Tilting carrier for a 2 kg camera. Datum: tilt axis, x right, y rear, z up; mm.
- Straddles a housing of 23 radius (x −31.7 to −10.7, lower to the right); its ends reach x −38.4 and 22.9.
- Left drive: sleeve shoulder at x −39.5, tang 8.04 across flats, 2.2 long, M5 screw. The cradle is lowered onto it.
- Right drive: hub with 13.3 spigot, seated at x 27.9, three M2 on radius 9.4.
- Camera plate: 38 wide, 45° flanks from 1 above its underside.
- Opposing jaw: inner face travels x 22.1 to 15.3 on two tongues at |y| 7 to 16.5, z 22.1 to 28.9; M5 stud at z 24.5, spring 7.4 across.
- Safety pin 3.5 at x −5.7, with M6 plug.
- Stop blocks: seats y ±22.4, M3 at x −11.4 and 6.6, z 24.8.
- Loads: 1.43 N m, 300 N clamping.
- 20,000 yearly.

Lowering the cradle over a housing that is wider than its shaft decides the two legs. The left one ends in a fork open at the bottom, 8.1 mm wide, which drops over the tang. The right one has a closed 13.5 mm hole, and the hub goes in from outside. The left leg is about 2.9 mm thick at the axis, more than the 2.2 mm tang, so the screw always clamps the leg.

Aluminium die casting gives legs, floor, bosses and one jaw in a single light piece. The floor is 2 mm thick with ribs round the block pockets, and its underside at z 29 clears the housing by 6 mm.

The plate rests on lands 1.7 mm above the floor, which sets the height at which the jaws grip. The fixed jaw is 39 mm long. Its 45° face is milled together with the edge of the seat, so the two stay true to each other. The stud gets 6.5 mm of M5 thread.

The model, in FreeCAD:

```python
"""Cradle."""

import math
import FreeCAD as App
import Part
from FreeCAD import Vector

SHUT_OFF = 3  # lean of an opening's edge at which cavity and core shut on each other
BODY = 96
STEP_X = (-31.7, -10.7, 5, 18.6)
RIGHT_BOSS_R = 11
FORK_W = 8.1
SLEEVE_D = 12.8
CRADLE_X, CRADLE_HALF_L, LEDGE_Z, LEDGE_TOP, CLAMP_FLOOR, UNDERSIDE = (-42.5, 27.9), 28, 16, 18.6, 31, 29
LEFT_WALL_X, RIGHT_WALL_X, LEFT_CHEEK_X, RIGHT_CHEEK_X = (-38.8, -36.5), (12.1, 15.3), -39.4, 24.5
LEFT_CHEEK, RIGHT_CHEEK = [(12.3, -1.3), (5, -6)], [(12.8, -2), (11, -7), (7.5, -9.6)]
FIXED_JAW_X, FIXED_JAW_HALF_L, FIXED_JAW_TOP = (-26.5, -22.3), 19.5, 36.3  # back and root
DOVETAIL_Z, DOVETAIL = 33.2, 2.8  # Arca-Swiss plate: 38 wide, flanks at 45 degrees from 1 above its underside
PLATE_SEAT = DOVETAIL_Z - 0.5  # raised seat between the jaws: they grip a 38 plate with 1.4 of travel left
SEAT_LANDS = [((FIXED_JAW_X[1], -14), FIXED_JAW_HALF_L), ((-15, 8), 6), ((7, 13.7), FIXED_JAW_HALF_L)]  # span in x and half length
TONGUE_Y = (7, 16.5)
TONGUE_Z = (25.9, 28.9)
TONGUE_PLAY = 0.15
TONGUE_SECTION = [(TONGUE_Y, TONGUE_Z[0]), ((TONGUE_Y[0], 11.5), 22.1)]  # span and underside of the blade and of its rib
STUD_Z = 24.5
STUD_BOSS_X = 8
SPRING_SEAT_D = 7.8
SPRING_SEAT_X = 14.5
BLOCK_X, BLOCK_HALF_W, BLOCK_SCREW_PITCH, BLOCK_SCREW_Z, BLOCK_Y = -2.4, 12, 18, 24.8, (-29, -22.4)
POCKET_HALF_W = 7
POCKET_Y = 11
HUB_SPIGOT_D = 13.3
HUB_SCREW_R = 9.4
PIN_X = -5.7
PIN_D = 3.5
PLUG_Z = 17.5
PLUG_L = 6
PLUG_THREAD = PLUG_L + 1.6


def tan(degrees):
    return math.tan(math.radians(degrees))


def polar(radius, degrees):
    return radius * math.cos(math.radians(degrees)), radius * math.sin(math.radians(degrees))


HUB_SCREWS = [polar(HUB_SCREW_R, 90 + 120 * k) for k in range(3)]
BLOCK_SCREWS = [BLOCK_X + side * BLOCK_SCREW_PITCH / 2 for side in (-1, 1)]


def pad(x, y, z, draft):
    """A rib or block over the spans x and y that grows from z[0] to z[1] with draft."""
    a, b, height = abs(x[1] - x[0]) / 2, abs(y[1] - y[0]) / 2, abs(z[1] - z[0])
    inset = height * tan(draft)
    # a wedge narrows along its y
    block = Part.makeWedge(-a, 0, -b, -b + inset, -a + inset, a, height, b, b - inset, a - inset)
    block.rotate(Vector(0, 0, 0), Vector(1, 0, 0), 90 if z[1] > z[0] else -90)
    block.translate(Vector(sum(x) / 2, sum(y) / 2, z[0]))
    return block


def post(start, way, d, length, draft=0):
    """A boss or hole of diameter d at start that runs along way with draft."""
    if draft:
        return Part.makeCone(d / 2, d / 2 - length * tan(draft), length, Vector(*start), way)
    return Part.makeCylinder(d / 2, length, Vector(*start), way)


def polygon(points):
    """The flat face within a closed run of points."""
    return Part.Face(Part.makePolygon([*points, points[0]]))


def rounded(corners):
    """The flat face of an outline of (point, corner radius)."""
    joints = []
    for i, (point, radius) in enumerate(corners):
        back = (corners[i - 1][0] - point).normalize()
        ahead = (corners[(i + 1) % len(corners)][0] - point).normalize()
        if radius:
            half = back.getAngle(ahead) / 2
            reach = radius / math.tan(half)
            middle = point + (back + ahead).normalize() * (radius / math.sin(half) - radius)
            joints.append((point + back * reach, middle, point + ahead * reach))
        else:
            joints.append((point, None, point))
    edges = []
    for i, (start, middle, end) in enumerate(joints):
        edges.append(Part.LineSegment(joints[i - 1][2], start).toShape())
        if middle is not None:
            edges.append(Part.Arc(start, middle, end).toShape())
    return Part.Face(Part.Wire(edges))


def turned(*outline):
    """The solid of revolution about z of an outline of (radius, z)."""
    return polygon([Vector(r, 0, z) for r, z in outline]).revolve(Vector(0, 0, 0), Vector(0, 0, 1), 360)


def both(span, side):
    return side * span[0], side * span[1]


UP = Vector(0, 0, 1)
DOWN = Vector(0, 0, -1)
RIGHT = Vector(1, 0, 0)
LEFT = Vector(-1, 0, 0)


def cheek(outer_x, inner_x, corners):
    """A tapered leg under the ledge, with a hole for the hub plate on the right and a fork on the left; its inner face has draft."""
    side, bottom = math.copysign(1, outer_x), corners[-1][1]
    half = [(CRADLE_HALF_L, LEDGE_Z), *corners]
    inward = Vector(-side * 5, 0, 0)
    outline = []
    for y, z in [*half[::-1], *[(-y, z) for y, z in half]]:
        soft = z < LEDGE_Z - 1 and (side > 0 or z > bottom)
        outline.append((Vector(outer_x, y, z), 2.5 if soft else 0))
    leg = rounded(outline).extrude(inward)
    if side > 0:
        opening = post((outer_x, 0, 0), LEFT, HUB_SPIGOT_D + 0.2, 5)
    else:
        top = SLEEVE_D / 2 + 0.3
        low = top - 2 * SLEEVE_D
        opening = rounded([
            (Vector(outer_x, -FORK_W / 2, low), 0),
            (Vector(outer_x, FORK_W / 2, low), 0),
            (Vector(outer_x, FORK_W / 2, top), 1),
            (Vector(outer_x, -FORK_W / 2, top), 1),
        ]).extrude(inward)
    leg = leg.cut(opening)
    foot = inner_x + side * (LEDGE_Z - bottom + 1) * tan(0.75)
    profile = [(outer_x, LEDGE_Z), (inner_x, LEDGE_Z), (foot, bottom - 1), (outer_x, bottom - 1)]
    return leg.common(polygon([Vector(x, -BODY, z) for x, z in profile]).extrude(Vector(0, 2 * BODY, 0)))


def cradle_casting():
    (left, right), lean = CRADLE_X, (CLAMP_FLOOR - LEDGE_TOP) * tan(1)
    slot = (BLOCK_X - BLOCK_HALF_W - 0.2, BLOCK_X + BLOCK_HALF_W + 0.2)
    end, seat = CRADLE_HALF_L + 1, -BLOCK_Y[1]
    section = [  # x, z and corner radius
        (left, LEDGE_Z, 0),
        (LEFT_WALL_X[1], LEDGE_Z, 0),
        (LEFT_WALL_X[1] + 0.3, UNDERSIDE, 1),
        (RIGHT_WALL_X[0] - 0.3, UNDERSIDE, 0),
        (RIGHT_WALL_X[0], LEDGE_Z, 0),
        (right, LEDGE_Z, 0),
        (right - 0.1, LEDGE_TOP, 1.2),
        (RIGHT_WALL_X[1], LEDGE_TOP, 0.5),
        (RIGHT_WALL_X[1] - lean, CLAMP_FLOOR, 1.2),
        (LEFT_WALL_X[0] + lean, CLAMP_FLOOR, 1.2),
        (LEFT_WALL_X[0], LEDGE_TOP, 0.5),
        (left + 0.1, LEDGE_TOP, 1.2),
    ]
    cradle = rounded([(Vector(x, -end, z), r) for x, z, r in section]).extrude(Vector(0, 2 * end, 0))

    ribs = []
    for side in (-1, 1):  # rims, ribs and bosses round the pocket of an end block
        ribs += [
            pad((LEFT_WALL_X[1] - 1, slot[0] - 1), both((CRADLE_HALF_L - 3, end), side), (UNDERSIDE, 24.7), 2),
            pad((slot[0] - 2.2, slot[0]), both((POCKET_Y - 1, end), side), (UNDERSIDE, 22), 1.5),
            pad((slot[1], RIGHT_WALL_X[0] + 1), both((TONGUE_Y[1] + 1, end), side), (UNDERSIDE, 22.2), 1.5),
            pad((slot[0] - 1.6, 2), both((POCKET_Y - 2.2, POCKET_Y), side), (UNDERSIDE, 22.8), 1.5),
            pad((slot[0] - 1, BLOCK_SCREWS[0] + 3), both((TONGUE_Y[1] + 0.4, seat), side), (UNDERSIDE, 21.6), 0.6),
            pad((BLOCK_SCREWS[1] - 3, RIGHT_WALL_X[0] + 1), both((TONGUE_Y[1] + 0.4, seat), side), (UNDERSIDE, 21.6), 0.6),
        ]
    ribs.append(pad((STUD_BOSS_X, RIGHT_WALL_X[0] + 1), (-5, 5), (UNDERSIDE, STUD_Z - 5), 1.5))
    ribs.append(post((PIN_X, 0, UNDERSIDE), DOWN, 9.2, UNDERSIDE - PLUG_Z, 1.5))
    for rib in ribs:
        cradle = cradle.fuse(rib).removeSplitter()

    # the die's halves shut on each other along the open ends
    top = CRADLE_HALF_L - (CLAMP_FLOOR - LEDGE_Z) * tan(SHUT_OFF)
    ends = rounded([
        (Vector(-BODY, -CRADLE_HALF_L, LEDGE_Z), 0),
        (Vector(-BODY, CRADLE_HALF_L, LEDGE_Z), 0),
        (Vector(-BODY, top, CLAMP_FLOOR), 0.8),
        (Vector(-BODY, -top, CLAMP_FLOOR), 0.8),
    ])
    cradle = cradle.common(ends.extrude(Vector(2 * BODY, 0, 0)))

    for x, half in SEAT_LANDS:
        cradle = cradle.fuse(pad(x, (-half, half), (CLAMP_FLOOR, PLATE_SEAT), 1.5)).removeSplitter()
    for side in (-1, 1):
        cradle = cradle.cut(pad((BLOCK_X - POCKET_HALF_W, BLOCK_X + POCKET_HALF_W), both((POCKET_Y - 0.07, end), side), (CLAMP_FLOOR, UNDERSIDE), 2))

    # fixed jaw, with stock for its dovetail
    jaw = pad((FIXED_JAW_X[0] - 0.15, FIXED_JAW_X[1] + DOVETAIL + 0.15), (-FIXED_JAW_HALF_L, FIXED_JAW_HALF_L), (CLAMP_FLOOR, FIXED_JAW_TOP), 1.5)
    top_edges = [e for e in jaw.Edges if e.CenterOfMass.z > FIXED_JAW_TOP - 0.01]
    jaw = jaw.makeChamfer(1.2, [min(top_edges, key=lambda e: e.CenterOfMass.x)])
    for piece in (
        jaw,
        cheek(left, LEFT_CHEEK_X, LEFT_CHEEK),
        cheek(right, RIGHT_CHEEK_X, RIGHT_CHEEK),
        pad((STEP_X[3] + 1, RIGHT_CHEEK_X + 1), (-1.3, 1.3), (LEDGE_Z, RIGHT_BOSS_R + 0.8), 2),  # gusset
    ):
        cradle = cradle.fuse(piece).removeSplitter()

    for span, under in TONGUE_SECTION:  # guides for the jaw's tongues
        width, height = span[1] - span[0] + 2 * TONGUE_PLAY, UNDERSIDE - under + TONGUE_PLAY
        for side in (-1, 1):
            corner = Vector(RIGHT_WALL_X[0] - 0.5, side * sum(span) / 2 - width / 2, UNDERSIDE - height)
            cradle = cradle.cut(Part.makeBox(4, width, height, corner))
    cradle = cradle.cut(post((SPRING_SEAT_X, 0, STUD_Z), RIGHT, SPRING_SEAT_D, 1))
    cradle = cradle.cut(post((SPRING_SEAT_X, 0, STUD_Z), LEFT, 3.8, SPRING_SEAT_X - STUD_BOSS_X, 3))
    cradle = cradle.cut(post((PIN_X, 0, PLUG_Z), UP, 4.6, UNDERSIDE - PLUG_Z - 1.5, 3))
    return cradle.removeSplitter()


def pin_seat(d):
    """The height at a diameter of the cone that the safety pin's collar rests in."""
    return UNDERSIDE + (5 - d) / 2 / tan(59)


root = FIXED_JAW_X[1]
cradle = cradle_casting()
dovetail = [(root, PLATE_SEAT), (root + 4, PLATE_SEAT), (root + 4, DOVETAIL_Z + 4), (root, DOVETAIL_Z)]
half_length = FIXED_JAW_HALF_L + 1
cradle = cradle.cut(polygon([Vector(x, -half_length, z) for x, z in dovetail]).extrude(Vector(0, 2 * half_length, 0)))
cradle = cradle.cut(post((SPRING_SEAT_X, 0, STUD_Z), LEFT, 5, SPRING_SEAT_X - STUD_BOSS_X + 0.5))
for x in BLOCK_SCREWS:
    for side in (-1, 1):
        cradle = cradle.cut(post((x, side * TONGUE_Y[1], BLOCK_SCREW_Z), Vector(0, side, 0), 3, 7))
for y, z in HUB_SCREWS:
    cradle = cradle.cut(post((CRADLE_X[1], y, z), LEFT, 2, 4))
# bore of the safety pin, tapped M6 for its plug
bore = turned((0, PLUG_Z), (3, PLUG_Z), (3, PLUG_Z + PLUG_THREAD), (2.5, PLUG_Z + PLUG_THREAD), (2.5, UNDERSIDE), (PIN_D / 2 + 0.05, pin_seat(PIN_D + 0.1)),
              (PIN_D / 2 + 0.05, PLATE_SEAT), (0, PLATE_SEAT))
cradle = cradle.cut(bore.translated(Vector(PIN_X, 0, 0)))

result = cradle.removeSplitter()
Part.show(result)
```
